A benchtop dispensing robot has two columns on a 12 mm bed plate. When someone pushes the head, the bed bends at the columns' feet. This part stiffens each side, from the column to the front foot.

Datum: the corner where the column's front face meets the bed's top.

- Bed: M6 clearance holes from below at 27.4, 137.4, 247.4, 357.4 and 467.4 mm ahead, in line with the column's middle.
- Column: M6 clearance holes at 36 and 67 mm up, on the same line.
- The front foot is 464 mm ahead; the part must reach past it.
- Room: 12 mm to each side of the line, 90 mm up, 510 mm ahead.
- Load: 100 N fore and aft, 375 mm above the bed; with the head at one end, five sixths of it reach one column.
- Indoors, with glue and cleaning fluid about.
- 400 a year.

One column brings up to 100 × 375 × 5 / 6 = 31,300 N mm to the bed. Stress is no issue; stiffness is, so the part is a plain bar on edge.

At 15 × 76 mm its second moment is 15 × 76³ / 12 = 549,000 mm⁴. Even without its window, a 300 mm wide strip of the 12 mm bed would have only 43,000 mm⁴, so the bar does nearly all the work. Bending stress is 31,300 / 14,440 = 2.2 MPa in the full section, and about 2.8 MPa at a thread.

It is 487.4 mm long and so ends 23 mm beyond the front foot's centre. Five M6 threads, 16.5 mm deep, enter the lower edge, and two, 17.5 mm deep, enter the rear end. The 15 mm width leaves 4.5 mm of metal beside each thread.

Milled 6061, anodised. The lower edge and rear end must be square to each other, since both are pulled tight against their neighbours.

The model, in CadQuery:

```python
"""Side rail. x runs ahead and z up; the datum corner lies at x = 112.6, z = 72, and the line of the holes at y = 0."""

from math import radians, tan
import cadquery as cq

SHEET = 1.2
PITCH = {3: 0.5, 4: 0.7, 5: 0.8, 6: 1, 8: 1.25}
TAP_DRILL = {3: 2.5, 4: 3.3, 5: 4.2, 6: 5, 8: 6.8}
BED_Z = 60
BED_T = 12
BED_TOP = BED_Z + BED_T
COLUMN_D = 115
CORE_X = (2 * SHEET, COLUMN_D - 2 * SHEET)
SIDE_RAIL_T, SIDE_RAIL_END, SIDE_RAIL_H = 15, 600, 76  # a rail on each edge of the bed braces the column to the front foot
SIDE_RAIL_BOLTS, SIDE_RAIL_TIES = [140 + 110 * k for k in range(5)], (108, 139)  # x of its screws from the bed, z of those from the column


def tapped(places, size, depth):
    """A blind thread, drilled two pitches deeper than it is tapped, that ends in the drill's 118 degree point."""
    thread_r, drill_r = size / 2, TAP_DRILL[size] / 2
    drill_depth = depth + 2 * PITCH[size]
    hole = (
        cq.Workplane("XZ")
        .polyline([
            (0, 0),
            (thread_r, 0),
            (thread_r, depth),
            (drill_r, depth),
            (drill_r, drill_depth),
            (0, drill_depth + drill_r / tan(radians(59))),
        ])
        .close()
        .revolve(360, (0, 0), (0, 1))
        .val()
    )
    return places.eachpoint(lambda at: hole.moved(at), useLocalCoordinates=True)


def make_side_rail():
    bolts = cq.Workplane("XY", origin=(0, 0, BED_TOP)).pushPoints([(x, 0) for x in SIDE_RAIL_BOLTS])
    ties = cq.Workplane("YZ", origin=(CORE_X[1], 0, 0)).pushPoints([(0, z) for z in SIDE_RAIL_TIES])
    return (
        cq.Workplane("XY", origin=(CORE_X[1], 0, BED_TOP))
        .box(SIDE_RAIL_END - CORE_X[1], SIDE_RAIL_T, SIDE_RAIL_H, centered=(False, True, False))
        .cut(tapped(bolts, 6, 16.5))
        .cut(tapped(ties, 6, 17.5))
    )


result = make_side_rail()
```
